We need 36,000 of these a year, twelve in each turbomolecular pump. Two of them form a fixed ring of vanes under a row of rotor blades and pass the gas on downward.

The rotor is one piece, so each half slides in from the side. Its hub is 42 mm across, its blade roots 46 mm and its tips 64 mm. It turns clockwise seen from above, with blades at 20 degrees whose upper edges lead. The gap between two rows is 3.2 mm high, and your underside lies 0.7 mm above the lower row.

The rim rests on a flat ring that reaches out to 67.8 mm. The ring above has a 65 mm bore, presses on the rim from 66.2 mm outward, and surrounds it with a 68 mm lip. Gas trapped behind these rings must be able to get back to the blades.

It works in vacuum. If air rushes in, one stator can see 0.5 bar across it.

At 36,000 a year a press tool pays, and milling each vane would not. The half is stamped from 0.5 mm aluminium 5052-H32. Its 18 vanes are lanced and bent up in the die, so only a 0.05 mm cut parts a vane's ends from its window, and no wide slot leaks past them.

The vanes stand at 20 degrees and lean against the rotor blades. All bend upward, so the flat underside slides in over the ring below. Their tips reach 1.8 mm above the underside, which leaves 0.7 mm to the row above, the same as below.

The 43 mm bore clears the hub by 0.5 mm. Each half is cut back 0.05 mm at the split, so the two don't jam before they are round.

Spokes 1.5 mm wide between the windows carry vanes and inner ring; the inrush of air is still to be tested. Seventeen notches in the rim reach in to 65.6 mm, inside the upper ring's pressing face, and let trapped gas return.

The part in build123d (millimetres):

```python
"""Lower stator half."""

from collections import namedtuple
from math import radians
from build123d import *

Stage = namedtuple("Stage", "angle blades root_d room height")
LOWER = Stage(angle=20, blades=22, root_d=46, room=3.2, height=5.7)
MIDDLE = Stage(angle=30, blades=24, root_d=44, room=3.8, height=7.5)
UPPER = Stage(angle=40, blades=20, root_d=43, room=4.4, height=9.3)
NEST_D = 67.8
STATOR_T, STATOR_BORE, STATOR_SPLIT = 0.5, 43, 0.1
VANES, VANE_FROM, VANE_TO, LANCE, VANE_BEND_R, BEND_K = 36, 23.3, 31.8, 0.05, 0.5, 0.38
SPOKE_W, STOP_HOLE_D = 1.5, 0.6  # the spokes bear 0.5 bar across one stator in an air inrush
NOTCH_D = 3
NOTCH_CIRCLE = 68.6
SPOKE_ANGLES = [k * 360 / VANES for k in range(VANES // 2)]
NOTCH_SPOTS = PolarLocations(NOTCH_CIRCLE / 2, VANES // 2 - 1, 6.3, 180 - 360 / VANES).locations  # between the spokes


def between_spokes(inset):
    """Corners of a window (inset 0) or of the vane that is lanced from it (inset LANCE), beside a spoke along x."""
    inner, outer = VANE_FROM + inset, VANE_TO - inset
    return [Vector(outer, SPOKE_W), *[Vector(x, -inset).rotate(Axis.Z, 360 / VANES) for x in (outer, inner)], Vector(inner, SPOKE_W)]


def bend_allowance(stage):
    return radians(stage.angle) * (VANE_BEND_R + BEND_K * STATOR_T)


def stop_holes(stage):
    """Where the cuts round the steeper vanes end, so that they don't tear on."""
    ends = [] if stage == LOWER else [Vector(x, SPOKE_W + bend_allowance(stage) / 2) for x in (VANE_FROM, VANE_TO)]
    return [end.rotate(Axis.Z, angle) for angle in SPOKE_ANGLES for end in ends]


def vane(stage):
    """A vane bent up from its spoke, against the lean of the rotor blades."""
    outer, *free_edge, inner = between_spokes(LANCE)
    hinge = Axis((0, SPOKE_W, STATOR_T + VANE_BEND_R), (1, 0, 0))
    with BuildPart() as flat:
        with BuildSketch():
            Polygon(outer, *[corner - (0, bend_allowance(stage)) for corner in free_edge], inner, align=None)
        extrude(amount=STATOR_T)
    with BuildPart() as bent:
        revolve(flat.faces().sort_by(Axis.Y)[0], hinge, stage.angle)
        add(flat.part.rotate(hinge, stage.angle))
    return bent.part


def make_stator_half(stage):
    one, spokes = vane(stage), [Rot(Z=angle) for angle in SPOKE_ANGLES]
    with BuildPart() as stator:
        with BuildSketch():
            Circle(NEST_D / 2)
            Circle(STATOR_BORE / 2, mode=Mode.SUBTRACT)
            split(bisect_by=Plane.XZ.offset(-STATOR_SPLIT / 2), keep=Keep.BOTTOM)
            with Locations(spokes):
                Polygon(*between_spokes(0), align=None, mode=Mode.SUBTRACT)
            with Locations(NOTCH_SPOTS):
                Circle(NOTCH_D / 2, mode=Mode.SUBTRACT)
        extrude(amount=STATOR_T)
        with Locations(spokes):
            add(one)
        if holes := stop_holes(stage):
            with Locations(holes):
                Hole(STOP_HOLE_D / 2)
    return stator.part


halves = {stage: make_stator_half(stage) for stage in (LOWER, MIDDLE, UPPER)}

result = [make_stator_half(stage) for kind in halves if kind == LOWER for stage in (LOWER, MIDDLE, UPPER) if stage == kind][0]
```
